Design the tube that leads two cable sleeves, 4 mm each, through a robot's wrist joint and keeps grease away from them. Datum: the reducer's output face, on the joint's axis. The hand is screwed to that face and has a seat 38 mm across and 3 deep, whose floor carries an O-ring of 24 × 2 mm; your part is held there and turns with the hand, up to 150° each way at 210°/s. On the other side of the datum a hollow shaft of 21 mm bore spins at up to 1,800 rpm, from 1 to 60 mm. Then come bevel gears in grease. From 91 to 101 mm a wall closes their room; its lip seal, for a 20 mm shaft, lies at 91 to 98 mm. At that end a plastic bush, 16 mm outside and 7 long, has to fit in the bore. Number a year: 300.

The lip seal fixes the outside at 20 mm, and the bush fixes the bore at 16, so the wall is 2 mm. The spinning shaft leaves only 0.5 mm all round, over a tube that is 102 mm long and held at one end, so it must be straight. The seal's lip would wear plastic, so I turn it from C45 bar and black it. At 210°/s the surface moves at under 40 mm/s, so the steel needn't be hardened. But the fine spiral that turning leaves can carry grease past the lip, so before blacking I polish the band from 90 to 99 mm without feed, to Ra 0.2 to 0.8 µm.

The flange is 37.9 mm across and 2.9 mm thick, in a seat 3 mm deep. The 0.1 mm that is left lets the O-ring do the work: it presses the flange on the reducer's face, seals it, and takes the tube round with the hand.

The tube ends 102 mm from the datum, 1 mm past the wall, so that the bush's collar turns clear of it. The outside of that end has a chamfer 1 mm deep and 2.7 mm long, down to 18 mm across, since it goes through the seal's lip first. A chamfer of only 0.5 mm at 45° would leave an edge 19 mm across, which can cut or fold the lip as the tube is pushed in. The slim one begins 99.3 mm from the datum, so the polished band stays whole.

The part in FreeCAD (millimetres):

```python
"""J5 cable tube, along Y. The brief's datum, the reducer's output face, is at y = 336, and the hand lies toward +y."""

import FreeCAD as App
import Part
from FreeCAD import Vector

LEAD = 0.5
FLOAT = 0.1  # a face that an O-ring bridges stands back
J5_OUT_FACE = 336
J5_TUBE_D, J5_TUBE_BORE, J5_TUBE_END = 20, 16, 234
J5_TUBE_SEAT_D, J5_TUBE_SEAT_FLOOR = 38, J5_OUT_FACE + 3

J5_TUBE_TOP = J5_TUBE_SEAT_FLOOR - FLOAT

J5_TUBE_LEAD = (1, 2.7)  # depth and length of the chamfer outside the end that is pushed through the seal's lip

r, (depth, length) = J5_TUBE_D / 2, J5_TUBE_LEAD
flange, bore = (J5_TUBE_SEAT_D - 0.1) / 2, J5_TUBE_BORE / 2

# (radius, along) corners, up the outside and back down the bore
outline = [
    (r - depth, J5_TUBE_END),
    (r, J5_TUBE_END + length),
    (r, J5_OUT_FACE),
    (flange - LEAD, J5_OUT_FACE),
    (flange, J5_OUT_FACE + LEAD),
    (flange, J5_TUBE_TOP - LEAD),
    (flange - LEAD, J5_TUBE_TOP),
    (bore + LEAD, J5_TUBE_TOP),
    (bore, J5_TUBE_TOP - LEAD),
    (bore, J5_TUBE_END + LEAD),
    (bore + LEAD, J5_TUBE_END),
]
points = [Vector(x, y, 0) for x, y in outline]
profile = Part.Face(Part.makePolygon(points + points[:1]))

result = profile.revolve(Vector(0, 0, 0), Vector(0, 1, 0), 360)
Part.show(result)
```
